- Input pinion of a robot's tool-turning joint, fixed in the end of a servo motor's hollow rotor.
- Datum: the rotor's end face, distances outward.
- Rotor: socket Ø10, 18 mm deep, with a keyway for a 3 × 3 × 12 key.
- Mate: wheel of 84 teeth, module 1, profile shift −0.4, face from 15 to 23 mm, centre distance 48 mm. Ratio 7 to 1.
- The pinion goes into the bare rotor. The motor's front bearing and seal, both of 17 mm bore, then have to pass over it.
- Motor peak 3.9 N m, both ways, up to 6,000 rpm, in gear oil.
- Low play matters: the centre distance is adjusted at assembly.
- Needed: 1,500 a year.

A ratio of 7 to 1 against 84 teeth means 12 teeth. Uncorrected, so few would be undercut; a shift of +0.4 is above the 1 − 12/17 = 0.29 needed, and matches the wheel's −0.4 at 48 mm centres. The tip is then 14.8 mm across, so the 17 mm bearing and seal pass over it.

Teeth and shank are one piece, since a 12-tooth rim has no room for a bore and key. The teeth are 10 mm wide and overlap the wheel by 1 mm at each side.

At the peak the tooth force is 3.9 / 0.006 / cos 20° = 690 N, 19 mm out from the rotor. On the 10 mm shank that makes 690 × 19 / 98 mm³ = 134 MPa. The key bears 780 N on 9 × 1.2 mm, 72 MPa.

16MnCr5 is hobbed soft and case-hardened, then shank and flanks are ground. The shank, 10.02 mm, is a press fit.

The model, in CadQuery:

```python
"""Motor pinion 6. The rotor's end face lies at z = 3, and +z points outward."""

import math
import cadquery as cq

GRIP = 0.02  # of a pressed dowel, ring or hub

# Motor pinion
MODULE = 1
TEETH = 12
WIDTH = 10
SHIFT = 0.4
THINNED = 0.02  # off each ground or lapped tooth: half of the mesh's backlash
TIP = MODULE * (TEETH / 2 + 1 + SHIFT)

MOTOR_SHAFT_L = 13
KEY_DEPTHS = {3: (1.8, 1.4), 4: (2.5, 1.8), 5: (3, 2.3), 6: (3.5, 2.8), 8: (4, 3.3)}  # in shaft and hub, by the key's width
PLATE_X = 4
MOTOR_PLATE_T = 14
WHEEL_X = {4: 6, 6: 18, 5: 28}
PINION_SHANK = (10, 18)


def polar(r, angle):
    return r * math.cos(math.radians(angle)), r * math.sin(math.radians(angle))


def evenly(count, start=0):
    return tuple(start + 360 * k / count for k in range(count))


def half_tooth(r, pressure=20):
    """Half the angle that an involute tooth spans at radius r, in degrees."""
    pitch_r, angle = MODULE * TEETH / 2, math.radians(pressure)
    involute = lambda q: math.tan(a := math.acos(min(pitch_r * math.cos(angle) / q, 1))) - a
    thickness = MODULE * (math.pi / 2 + 2 * SHIFT * math.tan(angle)) - THINNED
    return math.degrees(thickness / 2 / pitch_r + involute(pitch_r) - involute(r))


def cut_teeth(blank, start):
    """Spur teeth in a blank from z = start, one tooth on +x."""
    root, top = TIP - 2.25 * MODULE, TIP + 0.02
    foot = max(root, MODULE * TEETH / 2 * math.cos(math.radians(20)))
    side = lambda r, s: polar(r, s * (180 / TEETH - half_tooth(r)))
    left, right = [[side(foot + share * (top - foot), s) for share in (0, 0.1, 0.3, 0.6, 1)] for s in (1, -1)]
    gap = (
        cq.Workplane("XY", origin=(0, 0, start))
        .moveTo(*left[0])
        .spline(left[1:], includeCurrent=True)
        .lineTo(top + MODULE, 0)
        .lineTo(*right[-1])
        .spline(right[-2::-1], includeCurrent=True)
    )
    if foot > root:
        gap = gap.lineTo(*side(root, -1)).lineTo(*side(root, 1))
    gap = gap.close().extrude(WIDTH)
    for a in evenly(TEETH, 180 / TEETH):
        blank = blank.cut(gap.rotate((0, 0, 0), (0, 0, 1), a))
    return blank


def key_seat(d, width, length, z):
    """DIN 6885 A, on +x of a shaft of diameter d, with its middle at z."""
    floor = cq.Plane(origin=(d / 2 - KEY_DEPTHS[width][0], 0, z), xDir=(0, 0, 1), normal=(1, 0, 0))
    return cq.Workplane(floor).slot2D(length, width).extrude(width)


MOTOR_FACE_X = PLATE_X - MOTOR_PLATE_T
SHANK_END = MOTOR_FACE_X + MOTOR_SHAFT_L
SHANK_D = PINION_SHANK[0] + GRIP  # one diameter up to the teeth


def motor_pinion_profile(n, edge=0.3):
    """(radius, height) points, with both ends chamfered."""
    start, teeth = SHANK_END - PINION_SHANK[1], WHEEL_X[n] - 1
    end, r = teeth + WIDTH, SHANK_D / 2
    return [
        (0, start), (r - edge, start), (r, start + edge), (r, teeth),
        (TIP, teeth), (TIP, end - edge), (TIP - edge, end), (0, end),
    ]


n = 6

pinion = cq.Workplane("XZ").polyline(motor_pinion_profile(n)).close().revolve(360, (0, 0), (0, 1))
pinion = cut_teeth(pinion, WHEEL_X[n] - 1)
pinion = pinion.cut(key_seat(PINION_SHANK[0], 3, 12, SHANK_END - 11))

result = pinion
```
